- A robot's elbow swings in a fork. A gear unit carries one side; this part carries the other and lets the cables through along the axis.
- Datum: the fork cheek's outer seat, measured inward along the axis.
- Cheek: bore 66, 13 mm thick; four M4 threads on a 76 circle. Seat room: 98 across.
- Swinging link: its face lies at 15 mm.
- Bearing 6810 (50 × 65 × 7) sits in the link from 16 to 23 mm; its inner ring is held here, against both directions.
- The gear unit fixes the true axis. The cheek's bore may be 0.1 mm off it.
- Cables: seven lines, 3.4 to 7 mm; clear bore at least 40.
- Load: 1.1 kN radial when the arm stops hard.
- Swing: −105° to +70°. Dry, greased bearing.
- 60 a year.

The gear unit already sets the axis, so this hub must follow it. Its pilot is 65.7 mm in the 66 mm bore. It floats until the bearing has found its place, and then four M4 screws clamp the 86 mm flange. At about 3 kN each they hold 4 × 3,000 × 0.15 = 1.8 kN by friction, above the 1.1 kN load.

It is turned from C45 hollow bar. Steel grows with heat like the bearing ring pressed on it, so the fit stays tight on a wall of only 4 mm.

The journal is 50.02 mm. A 54.4 mm shoulder touches only the inner ring, and a snap ring in a 1.6 mm groove holds it from behind. The 42 mm bore has 1 mm chamfers at both ends for the cables. Taking the lever from the flange, 1,100 × 19.5 mm on the 54.4/42 section gives about 2 MPa, so cable room sets the size, not strength.

The part in CadQuery (millimetres):

```python
"""J3 hub, for the elbow. z = 0 is the fork cheek's outer seat; inward is -z."""

import cadquery as cq

CLEAR = {2.5: 2.9, 3: 3.4, 4: 4.5, 5: 5.5, 6: 6.6, 8: 9, 10: 11, 12: 13.5}
FORK_IN = 63
ELBOW_BOSS = 61

# B6810 bearing
BEARING_BORE, BEARING_OUTSIDE, BEARING_WIDE = 50, 65, 7
RING_THICK = 1.5
RING_GROOVE = 0.7
RING_LAND = 1.5

# J3 hub
SEAT, FLANGE, THICK, PILOT = 76, 86, 6, 66
INSIDE, SHOULDER, BORE = FORK_IN, ELBOW_BOSS - 1, 42
BOLT_CIRCLE, BOLT_COUNT, BOLT_M, BOLT_START = 76, 4, 4, 45

bore, flange, pilot = BORE / 2, FLANGE / 2, PILOT / 2 - 0.15
# The shaft that an inner ring is pressed on (k5 to m5).
journal = (BEARING_BORE + 0.02) / 2
shoulder = BEARING_BORE / 2 + 2 * 0.08 * (BEARING_OUTSIDE - BEARING_BORE) - 0.2
pilot_end, neck = INSIDE + 0.5 - SEAT, SHOULDER - SEAT

# The snap ring's groove, behind the bearing: its low end and its top.
top = neck - BEARING_WIDE
low = top - RING_THICK - 0.1
groove = BEARING_BORE / 2 - RING_GROOVE
end = low - RING_LAND

# A half section for revolving about z, from (radius, z)
section = [
    (bore, THICK - 1),
    (bore + 1, THICK),
    (flange - 0.5, THICK),
    (flange, THICK - 0.5),
    (flange, 0),
    (pilot, 0),
    (pilot, pilot_end + 0.5),
    (pilot - 0.5, pilot_end),
    (shoulder, pilot_end),
    (shoulder, neck),
    (journal, neck),
    (journal, top),
    (groove, top),
    (groove, low),
    (journal, low),
    (journal, end + 0.5),
    (journal - 0.5, end),
    (bore + 1, end),
    (bore, end + 1),
]

result = (
    cq.Workplane("XZ")
    .polyline(section)
    .close()
    .revolve(360, (0, 0), (0, 1))
    .copyWorkplane(cq.Workplane("XY", origin=(0, 0, THICK)))
    .polarArray(BOLT_CIRCLE / 2, BOLT_START, 360, BOLT_COUNT)
    .hole(CLEAR[BOLT_M], THICK)
)
```
